The front post of a tiny camera arm, 0.5 mm along the arm and 0.4 mm across, passes through a 0.7 mm round hole in a circuit board and ends in a shallow socket just below. This part steadies the post where it leaves the board. From the post's centre, transistor legs leave 0.6 mm free forward and 0.9 mm aft; a transistor body and the board's edge leave 0.55 mm to either side. The post is free for 3.55 mm above the board. A knock on the camera loads it there with up to 19 mN sideways. The part must not conduct. Yearly need: 10.

Sideways load at the top of the post gives 0.019 × 3.55 = 0.067 N mm at the board, too much to leave to a shallow socket. A block 0.6 mm tall, glued round the post, takes that moment as a pair of forces of at least 0.067/0.6 = 0.11 N.

Phenolic laminate insulates beside the transistor legs, and the laser cuts the block flat from 0.6 mm sheet.

The outline is 1.1 × 1.0 mm, which leaves 0.05 mm to the nearest leg and to each side limit. It covers the 0.7 mm hole and still rests on 0.15 to 0.2 mm of board round it. The opening is 0.54 × 0.5 mm: close along the arm, looser across it, with glue in the gap. The walls are 0.25 mm or more.

CAD program (build123d, mm):

```python
"""Post foot."""

from build123d import *

BOND = 0.02  # a glue line
POST_W = 0.5
POST_T = 0.4
PLAY = 0.1  # of the post across the arm, filled with glue; the block is also longer than wide by this much
CLOSE_PLAY = 2 * BOND  # of the post along the arm
FOOT_W, FOOT_T = 1.0, 0.6  # the block round the front post's foot

with BuildPart() as foot:
    with BuildSketch():
        RectangleRounded(FOOT_W + PLAY, FOOT_W, 0.1)
        Rectangle(POST_W + CLOSE_PLAY, POST_T + PLAY, mode=Mode.SUBTRACT)
    extrude(amount=FOOT_T)

result = foot.part
```
